This frame covers a robot vacuum cleaner's brush roller from below. Owners remove it by hand to clean the roller.

From the middle of the roller's axis, x forward, y left, z up:
- Roller: 140 long, 18.9 radius. Its strips are notched at y = ±25, 3.6 wide, down to radius 11.
- Carpet lies at z = -18; stay 3 clear of it.
- Robot's underside: z = -6, 2 thick. Roller's opening: x -24 to 21, y -74 to 88; below the bin's mouth it reaches back to x = -26. Slots: x 27 to 34, y = ±50, 12.6 wide; and x -23.5 to -13, |y| 90.3 to 96.5.
- Bin's mouth: 144 wide, lower edge at z = 8, in a plane at x = -26. Close the gap below it.
- Bearing plate at y = 75 to 77 lifts in from below; retain it.
- Roller's drive hangs through the underside down to z = -13.7, at x -12 to 22 and y -89.5 to -76.4; stay clear of it.
- A rubber lip, 13 x 142, sticks on behind the roller.
- Cords must stay out.
- The robot, 22 N, slides over 8 mm door strips on this part.
- 100,000 a year.

The guard is a shallow ABS tub with an opening 29 mm by 147 mm for the roller. Its flat underside is at z = -14, 4 mm above the carpet. Front and rear slope at 42 degrees, so that a door strip lifts the robot; the rear slope also seats the rubber lip. In front, the robot's weight passes through a 2 mm flange straight into its underside. Behind, the sill carries it across the opening to the underside at both ends: all 22 N at the middle of 144 mm make 22 x 144 / 4 = 792 Nmm, which in a sill 2 mm thick and 14 mm high is 12 MPa; ABS yields at about 40.

Two bars, 1.8 mm wide, cross the opening in the roller's notches with 0.9 mm on each side. They keep cords out.

Two hooks enter the front slots, and the guard swings up. Behind, two hairpin loops stand through the floor and catch by 0.7 mm. Bending the free leg, 1.5 mm thick and 11 mm long, that far would strain it about 1.3% if its top were rigid; the loop's top and other leg bend too and about halve that, which ABS bears repeatedly. Each loop ends below in a finger tab.

A sill rises to the mouth's lower edge, and two lugs trap the bearing plate. Hooks and loops overhang the flange's edge, so steel from below forms them and the mould needs no slides.

CAD program (CadQuery, mm):

```python
"""Roller guard, drawn where it sits in the robot: x = 0 is the robot's middle and z = 0 the carpet, so the middle of the roller's axis lies at (-44, 0, 18)."""

from math import radians, tan
import cadquery as cq

WALL = 2
DRAFT = 0.6
COVE = 0.9  # the radius of inside corners between walls
SHUT_OFF = 3.2  # the lean of an edge along which the halves of a mould shut on each other
BELLY, FLOOR, KERB = 12, 14, 17
BAY_X = -69.9
ROLLER_X = -44
ROLLER_L = 140
CHANNEL_Y = (-74, 88)
MOUTH_Y, MOUTH_Z = (-72, 72), (26, 41)
GUARD_Z = 4
GUARD_FRONT = -10
CORD_BAR_Y = 25
CORD_BAR_W = 1.8
HOOK_Y, HOOK_SIZE, LOOP_X, LOOP_Y, LOOP_TOP, LOOP_T, BARB = 50, (3.5, 12), (-65.5, -58), (90.6, 96.4), 25, 1.3, 0.8


def grow(height, draft=DRAFT):
    """What a drafted face gains over that height."""
    return abs(height) * tan(radians(draft))


def across(points, y0, y1):
    """A side view (x, z), drawn across from y0 to y1."""
    return cq.Workplane("XZ", origin=(0, (y0 + y1) / 2, 0)).polyline(points).close().extrude((y1 - y0) / 2, both=True)


PLATE_Y = ROLLER_L / 2 + 5
GUARD_REAR, GUARD_RUN = BAY_X, 8.9


def guard_tub(wall=0):
    front = ROLLER_X + 26
    section = [
        (GUARD_REAR + 1.5 * wall, BELLY),
        (GUARD_REAR + GUARD_RUN + 1.5 * wall, GUARD_Z),
        (front - GUARD_RUN - 1.5 * wall, GUARD_Z),
        (front - 1.5 * wall, BELLY),
    ]
    y0, y1 = CHANNEL_Y[0] - 1.8 + wall, PLATE_Y + 0.2 - wall
    taper = grow(BELLY - GUARD_Z)
    ends = (
        cq.Workplane("YZ")
        .polyline([(y0, BELLY), (y0 + taper, GUARD_Z), (y1 - taper, GUARD_Z), (y1, BELLY)])
        .close()
        .extrude(-90)
    )
    return across(section, -90, 90).intersect(ends)


def loop_flanks():
    (rear, front), taper = LOOP_X, grow(LOOP_TOP - BELLY, SHUT_OFF)
    return across(
        [
            (rear + 0.1, BELLY - 5),
            (front - 0.1, BELLY - 5),
            (front, BELLY),
            (front - taper, LOOP_TOP),
            (rear + taper, LOOP_TOP),
            (rear, BELLY),
        ],
        LOOP_Y[0],
        LOOP_Y[1] + BARB,
    )


def spring_loop():
    """A hairpin that stands up through the floor. Its free leg has a barb that rests on the floor, and ends below in a tab for a finger."""
    (inner, outer), t, top, seat = LOOP_Y, LOOP_T, LOOP_TOP, FLOOR + 0.05
    free_leg = [
        (outer - t, BELLY - 5),
        (outer - 0.1, BELLY - 5),
        (outer, BELLY),
        (outer, seat),
        (outer + BARB, seat),
        (outer + BARB, seat + 0.5),
        (outer - 0.1, seat + 3),
    ]
    section = [
        (inner, BELLY),
        (inner + t, BELLY),
        (inner + t + 0.6, top - t),
        (outer - t - 0.7, top - t),
        *free_leg,
        (outer - 0.6, top),
        (inner + 0.6, top),
    ]
    hairpin = (
        cq.Workplane("YZ", origin=(LOOP_X[0], 0, 0))
        .polyline(section)
        .close()
        .extrude(LOOP_X[1] - LOOP_X[0])
        .edges("|X")
        .filter(lambda edge: abs(edge.Center().z - (top - t)) < 0.01)
        .fillet(0.9)
        .edges("|X and >Z")
        .fillet(2.1)
    )
    heel = across(
        [(LOOP_X[0] - 1.8, BELLY), (LOOP_X[0] + 1, BELLY), (LOOP_X[0] + 1, FLOOR + 3), (LOOP_X[0] - 1.7, FLOOR)],
        inner + 0.2,
        inner + t,
    )
    return hairpin.intersect(loop_flanks()), heel


def make_guard():
    """It hooks into the floor in front and snaps in behind, so that the roller comes out without a tool."""
    flange, rear, end, (reach, wide) = BELLY - WALL, GUARD_REAR + 2.2, LOOP_Y[0] + LOOP_T, HOOK_SIZE
    x, seat = GUARD_FRONT - 0.1, FLOOR + 0.05

    front_plate = (
        cq.Workplane("XY", origin=(0, 0, flange))
        .polyline(
            [
                (-22, CHANNEL_Y[0] - 1),
                (x, CHANNEL_Y[0] - 1),
                (x, 78),
                (-24, end),
                (rear, end),
                (rear, PLATE_Y - 1),
                (-22, PLATE_Y - 1),
            ]
        )
        .close()
        .extrude(WALL)
        .edges("|Z and >X")
        .fillet(3)
        .edges(cq.selectors.NearestToPointSelector((-24, end, flange + WALL / 2)))
        .fillet(3)
    )
    rear_plate = cq.Workplane("XY").box(
        LOOP_X[1] + 0.4 - rear, CHANNEL_Y[0] - 0.5 + end, WALL, centered=False
    ).translate((rear, -end, flange))
    guard = (
        guard_tub()
        .union(front_plate)
        .union(rear_plate)
        .edges(cq.selectors.BoxSelector((-50, -5, flange - 0.1), (-20, 76, flange + 0.1)))
        .fillet(COVE)
    )

    y0, y1 = CHANNEL_Y[0] + 0.2, PLATE_Y - 1.8
    opening = cq.Workplane("XY", origin=(ROLLER_X, (y0 + y1) / 2, GUARD_Z)).rect(29.2, y1 - y0).extrude(2)
    guard = guard.cut(guard_tub(1.8)).cut(opening)

    # Two bars keep cords out of the roller
    cord_bars = (
        cq.Workplane("XY", origin=(ROLLER_X, 0, GUARD_Z))
        .pushPoints([(0, CORD_BAR_Y), (0, -CORD_BAR_Y)])
        .rect(32.4, CORD_BAR_W)
        .extrude(WALL)
    )
    guard = guard.union(cord_bars)

    # The sill closes the gap under the bin's mouth, flush with the mouth's plane; two lugs keep the bearing plate in place
    sill = (
        cq.Workplane("XY", origin=(GUARD_REAR + (WALL - 0.25) / 2, 0, BELLY))
        .rect(WALL + 0.25, MOUTH_Y[1] - MOUTH_Y[0] - 0.6)
        .extrude(MOUTH_Z[0] - BELLY, taper=DRAFT)
    )
    lugs = (
        cq.Workplane("XY", origin=(ROLLER_X, PLATE_Y + WALL + 1.1, BELLY))
        .pushPoints([(12, 0), (-12, 0)])
        .rect(6, 1.8)
        .extrude(3, taper=3)
    )
    guard = guard.union(sill).union(lugs)

    hook = across(
        [
            (x - WALL, BELLY),
            (x, BELLY),
            (x, seat),
            (x + reach, seat),
            (x + reach, seat + 1.2),
            (x + 0.1 - WALL, seat + WALL),
        ],
        HOOK_Y - wide / 2,
        HOOK_Y + wide / 2,
    ).edges(">Z").fillet(1)
    hook = hook.intersect(
        cq.Workplane("XY", origin=(x, HOOK_Y, BELLY)).rect(20, wide).extrude(KERB - BELLY, taper=DRAFT)
    )
    for solid in (hook, *spring_loop()):
        guard = guard.union(solid).union(solid.mirror("XZ"))
    return guard


result = make_guard()
```
